The arm turns with an upright drive shaft and carries a swinging grinding head. Origin: shaft axis, at the top of the thrust bearing the arm rests on. x points to the head's pivot, 58.125 mm out.

- Shaft: 16.98 mm; its collar rests on the arm 77 mm up. A 5 mm cross pin, 28 mm long, lies along x, 53 mm up, and drives with 10 N m.
- Head: 23.8 mm thick, underside at 41 mm. It swings from 50 degrees one way to 115 the other, on a sleeve with a 14.04 mm press seat at the top and a 12.98 mm slip end below. A groove under the head, 11 mm from the pivot, takes an M5 dog screw as its stop.
- Pulley on the pivot's axis: 54.5 mm across, 10 to 26.5 mm up.
- Counterweight stem: 9.96 mm, 23 mm up, at 214 degrees, from 16 mm out, with a 3.5 mm pin at 26 mm. It pulls with 65 N at 400 rpm.
- Arm plate: 26 mm square, flat on top of the arm, its centre 27 mm out along x. Four 2 mm drive screws hold it, in a square of 20 mm.

The fitter carries the tool, so weight matters. 100 a year.

A hub with two legs holds the sleeve at both ends and leaves the fork open on three sides, so the head can swing its full 165 degrees. For low weight at 100 a year it is sand cast in aluminium A356, on its side, and painted. The stem's boss and the pad above it point 34 degrees off the parting plane and would lock in the sand, so both are loose pieces on the pattern.

The hub is 31 mm across. The drive pin bears on 5.5 mm of wall each side: 10 N m gives about 444 N on 27.5 mm², or 16 MPa.

The legs are 11 mm thick, 27 mm wide at the root and 32 mm at the end. Machined pads leave a 24 mm fork, so the head has 0.2 mm of end play. The lower pad ends at 27 mm, 0.5 mm above the pulley.

The upper bore is 14 mm and the lower 13 mm, reamed in one set-up so that they line up. The stop screw's hole is in the lower leg, on the hub's side. A 22 mm boss takes the stem in an 18 mm deep hole.

CAD program (CadQuery, mm):

```python
"""Arm."""

import math
import cadquery as cq

EDGE = 0.5  # chamfer of turned edges
DRAFT = 1.5
STOCK = 2
CAST_FILLET, CAST_ROUND = 3, 1.5
DRUM_D = 139
BOSS_TOP = 183
STOP_M = 5
MODULE = 1.25
GEAR_TEETH, PINION_TEETH = 73, 20
CENTRES = MODULE * (GEAR_TEETH + PINION_TEETH) / 2
HUB_D, ARM_H = 31, 77
LEG_T, LOWER_LEG_Z, LEG_ROOT_W, LEG_END_D = 11, 29, 27, 32
FORK_Z, FORK_BOSS_Z, FORK_PAD_D = (41, 65), 27, 28
WEIGHT_ANGLE, WEIGHT_Z = 214, 23
WEIGHT_BOSS_D, WEIGHT_BOSS_END = 22, 33
HUB_PAD_W, HUB_PAD_Z, HUB_PAD_FACE = 10, (43, 64), 16.5  # on the far side of the hub
DRIVE_PIN_D = 5
DRIVE_PIN_Z = 53
ARM_PLATE_X = 27
SWING_STOP_R = 11
SHAFT_D = 17
STEM_D, STEM_START, STEM_PINS = 10, 16, (26, 86)
WEIGHT_PIN_D = 3.5
STEM_DEPTH = WEIGHT_BOSS_END - STEM_START + 1
SLEEVE_D = 14
SLEEVE_END_D = 13  # a slip fit in the lower leg, so that the fork springs open again after pressing and the head keeps its end play
ARM_PLATE_SIZE = (26, 26)
PLATE_MARGIN = 3
TACK_D = 2
TACK_DEPTH = 5


def polar(r, angle):
    return r * math.cos(math.radians(angle)), r * math.sin(math.radians(angle))


def radial(angle, r, z):
    """A plane at r from the z axis that looks outward; its y is up."""
    return cq.Plane(origin=(*polar(r, angle), z), xDir=(*polar(1, angle + 90), 0), normal=(*polar(1, angle), 0))


def bored(d, start, end, edge=EDGE):
    """The outline of a bore with both mouths chamfered."""
    return [(d + 2 * edge, start), (d, start + edge), (d, end - edge), (d + 2 * edge, end)]


def turned(outside):
    """The solid inside an outline of (diameter, z), revolved about the z axis."""
    points = [(d / 2, z) for d, z in outside] + [(0, outside[-1][1]), (0, outside[0][1])]
    return cq.Workplane("XZ").polyline(points).close().revolve(360, (0, 0, 0), (0, 1, 0))


def drilled(d, depth, sink=0, angle=118):
    """What a drill takes out along -z: the hole, its point and a 90 degree countersink."""
    mouth = [(d, (d - sink) / 2), (sink, 0)] if sink else [(d, 0)]
    return turned([(0.001, -depth - d / 2 / math.tan(math.radians(angle / 2))), (d, -depth), *mouth]).val()


def drafted(z0, z1, side, angle=DRAFT):
    """A wide slab whose top and underside lean in away from the parting plane, towards -y or +y (side -1 or 1)."""
    lean = DRUM_D * math.tan(math.radians(angle))
    far = side * DRUM_D
    return (
        cq.Workplane("YZ")
        .polyline([(-far, z0 - lean), (far, z0 + lean), (far, z1 - lean), (-far, z1 + lean)])
        .close()
        .extrude(DRUM_D, both=True)
    )


def belted(d0, d1, length):
    """The outline drawn tight round two circles on the x axis, the first at the origin."""
    r0, r1 = d0 / 2, d1 / 2
    out = math.degrees(math.acos((r0 - r1) / length))
    (x0, y0), (x1, y1) = polar(r0, out), polar(r1, out)
    return (
        cq.Workplane("XY")
        .moveTo(x0, -y0)
        .lineTo(length + x1, -y1)
        .threePointArc((length + r1, 0), (length + x1, y1))
        .lineTo(x0, y0)
        .threePointArc((-r0, 0), (x0, -y0))
        .close()
    )


def at_leg_root(edge):
    """Whether an edge lies where a leg meets the hub."""
    middle = edge.positionAt(0.5)
    return abs(math.hypot(middle.x, middle.y) - HUB_D / 2) < 0.01 and 1 < middle.z < ARM_H + LEG_T and middle.x > 0.1


def arm_half(side):
    """The casting on one side of the parting plane, faced to the height of the arm."""
    half = (
        cq.Workplane(cq.Plane(origin=(0, 0, -2 * STOCK), xDir=(-1, 0, 0), normal=(0, 0, 1)))
        .circle(HUB_D / 2)
        .extrude(ARM_H + 2 * LEG_T)
    )
    for z0, z1 in ((LOWER_LEG_Z, LOWER_LEG_Z + LEG_T), (ARM_H - LEG_T, ARM_H + 2 * STOCK)):
        leg = belted(LEG_ROOT_W, LEG_END_D, CENTRES).extrude(2 * ARM_H).intersect(drafted(z0, z1, side))
        leg = leg.edges().filter(lambda e: e.BoundingBox().zlen < 2).fillet(CAST_ROUND)
        half = half.union(leg)
    half = half.edges().filter(at_leg_root).fillet(CAST_FILLET)
    for z0, z1 in ((FORK_BOSS_Z - STOCK, FORK_Z[0] + STOCK), (FORK_Z[1] - STOCK, ARM_H)):
        # pads round the pivot
        pad = cq.Workplane("XY", origin=(CENTRES, 0, 0)).circle(FORK_PAD_D / 2).extrude(ARM_H + 1)
        half = half.union(pad.intersect(drafted(z0, z1, side)))
    return half.intersect(
        cq.Workplane("XY", origin=(0, side * BOSS_TOP / 2, 0)).rect(3 * BOSS_TOP, BOSS_TOP).extrude(ARM_H)
    )


def hub_pad(depth=5, taper=10):
    """The pad on the hub, which widens inward from its face."""
    height = HUB_PAD_Z[1] - HUB_PAD_Z[0]
    grow = depth * math.tan(math.radians(taper))
    root = cq.Sketch().rect(HUB_PAD_W + 2 * grow, height + 2 * grow).vertices().fillet(CAST_FILLET + grow)
    return (
        cq.Workplane(radial(WEIGHT_ANGLE, HUB_PAD_FACE - depth, sum(HUB_PAD_Z) / 2))
        .placeSketch(root)
        .extrude(depth, taper=taper)
    )


def arm_casting():
    boss = cq.Workplane(radial(WEIGHT_ANGLE, 0, WEIGHT_Z)).circle(WEIGHT_BOSS_D / 2).extrude(WEIGHT_BOSS_END)
    return arm_half(-1).union(arm_half(1)).union(boss).union(hub_pad())


arm = arm_casting()
for z0, z1 in ((0, FORK_BOSS_Z), FORK_Z):
    arm = arm.cut(cq.Workplane("XY", origin=(CENTRES, 0, z0)).circle(LEG_END_D / 2 + 2).extrude(z1 - z0))
arm = arm.cut(turned(bored(SHAFT_D, 0, ARM_H)))

sleeve = drilled(SLEEVE_D, ARM_H - FORK_Z[1], sink=SLEEVE_D + 2 * EDGE)
arm = arm.cut(cq.Workplane(obj=sleeve.moved(cq.Location(cq.Vector(CENTRES, 0, ARM_H)))))
arm = arm.cut(cq.Workplane("XY", origin=(CENTRES, 0, 0)).circle(SLEEVE_END_D / 2).extrude(ARM_H))
arm = arm.cut(cq.Workplane("XY", origin=(CENTRES - SWING_STOP_R, 0, 0)).circle(STOP_M / 2).extrude(FORK_Z[0]))
arm = arm.cut(
    cq.Workplane("YZ", origin=(0, 0, DRIVE_PIN_Z)).circle(DRIVE_PIN_D / 2).extrude((HUB_D + 8) / 2, both=True)
)

stem = drilled(STEM_D, STEM_DEPTH)
arm = arm.cut(cq.Workplane(obj=stem.moved(radial(WEIGHT_ANGLE, WEIGHT_BOSS_END, WEIGHT_Z).location)))
weight_pin = cq.Plane(
    origin=(*polar(STEM_PINS[0], WEIGHT_ANGLE), WEIGHT_Z), xDir=(0, 0, 1), normal=(*polar(1, WEIGHT_ANGLE + 90), 0)
)
arm = arm.cut(cq.Workplane(weight_pin).circle(WEIGHT_PIN_D / 2).extrude((WEIGHT_BOSS_D + 1) / 2, both=True))

tack = drilled(TACK_D, TACK_DEPTH)
arm = arm.cut(
    cq.Workplane("XY", origin=(ARM_PLATE_X, 0, ARM_H))
    .rarray(ARM_PLATE_SIZE[0] - 2 * PLATE_MARGIN, ARM_PLATE_SIZE[1] - 2 * PLATE_MARGIN, 2, 2)
    .eachpoint(lambda at: tack.moved(at), True)
)

result = arm
```
